A lift-off tank for 16 L of disinfectant needs an outlet that plugs into a socket below it. 200 a year. Datum: the tank's underside, z up.

The tank is HDPE, with a 4 mm floor and a Ø22 hole. The socket's bore is Ø23.8 from z = -7 down to its floor at z = -19, with a tapered mouth above. From z = -4.5 up it is Ø38.

Your part also guides and seats the shut-off poppet: a Ø5 stem with a Ø18 rubber-faced head above, pulled shut by a spring of Ø7.5 around the stem below. The socket's floor pushes the stem up 3 mm.

It must seal in the socket even if the tank leans, and pull out by hand. Liquid head is about 0.2 m, and the feed beyond has a 3 mm bore.

HDPE, like the tank, lets the boss be spin welded on, with no gasket below the liquid. It is turned from bar. A Ø36 flange, 4 mm thick, gives a 7 mm wide weld land around the hole, and a Ø21.8 pilot centres it, 0.1 mm clear all round. A pilot as wide as its hole would rub or jam when the boss is spun.

The pilot's top is the valve seat. It is 3 mm high in a 4 mm floor, so the tank drains down to it. A 5.2 mm hole guides the stem. Four 3 mm ports around it give 28 mm², four times the feed's bore, and the Ø18 head covers them with 2 mm to spare. The spring bears between guide and ports.

The nipple is Ø23.6 and 18 mm long, 1 mm short of the socket's floor. Its Ø19 groove holds a 19 × 3 O-ring, squeezed 20% when centred and 17% on the far side when the tank leans.

The part in build123d (millimetres):

```python
"""Outlet boss. z = 0 is the tank's underside. Its top is the poppet's seat.."""

import math
from build123d import *

OUTLET_D = 22
BOSS_D = 36
BOSS_H = 4
BOSS_PILOT = 3
PILOT_PLAY = 0.2  # the pilot spins in the tank's hole during welding
CUP_WAY = 23.8
NIPPLE_PLAY = 0.2
NIPPLE_L = 18
NIPPLE_BORE = 14.5
NIPPLE_GROOVE = 19
NIPPLE_RING = 12.5
NIPPLE_GROOVE_W = 4
NIPPLE_D = CUP_WAY - NIPPLE_PLAY
PILOT_D = OUTLET_D - PILOT_PLAY
POPPET_D = 5
CUT = Mode.SUBTRACT


def outline(corners):
    """A face through corners (u, v), or (u, v, radius) where they are rounded."""
    spots, turns, edges = [Vector(c[0], c[1]) for c in corners], [], []
    for k, (p, corner) in enumerate(zip(spots, corners)):
        r = corner[2] if len(corner) > 2 else 0
        a, b = (spots[k - 1] - p).normalized(), (spots[(k + 1) % len(spots)] - p).normalized()
        half = math.radians(a.get_angle(b)) / 2
        turns.append((p + a * r / math.tan(half), p + (a + b).normalized() * (r / math.sin(half) - r), p + b * r / math.tan(half)) if r else (p,))
    for turn, following in zip(turns, turns[1:] + turns[:1]):
        if len(turn) == 3:
            edges.append(Edge.make_three_point_arc(*turn))
        if (turn[-1] - following[0]).length > 1e-6:
            edges.append(Edge.make_line(turn[-1], following[0]))
    face = Face(Wire(edges))
    return face if face.normal_at().Z > 0 else -face


def turned(corners):
    """A half section (radius, z) about the z axis."""
    return Plane.XZ * outline(corners)


def oblong(u0, u1, v0, v1, r=0):
    return outline([(u0, v0, r), (u1, v0, r), (u1, v1, r), (u0, v1, r)])


def discs(spots, d, plane=Plane.XY):
    return [plane * Pos(*p) * Face(Wire.make_circle(d / 2)) for p in spots]


def ring(d, count, start=0):
    return [(d / 2 * math.cos(math.radians(start + 360 * k / count)), d / 2 * math.sin(math.radians(start + 360 * k / count))) for k in range(count)]


BOSS_UPPER = [(PILOT_D / 2 - 0.5, BOSS_PILOT), (PILOT_D / 2, BOSS_PILOT - 0.5), (PILOT_D / 2, 0), (BOSS_D / 2, 0)]
BOSS_LOWER = [(NIPPLE_D / 2 - 1.2, -NIPPLE_L), (NIPPLE_D / 2, 1.5 - NIPPLE_L), (NIPPLE_D / 2, -BOSS_H), (BOSS_D / 2, -BOSS_H)]
BOSS_PORTS, BOSS_GUIDE = ring(11, 4), POPPET_D + 0.2

with BuildPart() as boss:
    revolve(turned([(BOSS_GUIDE / 2, 0), (BOSS_GUIDE / 2, BOSS_PILOT), *BOSS_UPPER, *BOSS_LOWER[::-1], (NIPPLE_BORE / 2, -NIPPLE_L), (NIPPLE_BORE / 2, 0)]))
    revolve(Plane.XZ * oblong(NIPPLE_GROOVE / 2, NIPPLE_D / 2, -NIPPLE_RING - NIPPLE_GROOVE_W / 2, -NIPPLE_RING + NIPPLE_GROOVE_W / 2), mode=CUT)
    extrude(discs(BOSS_PORTS, 3), BOSS_PILOT, mode=CUT)

result = boss.part
```
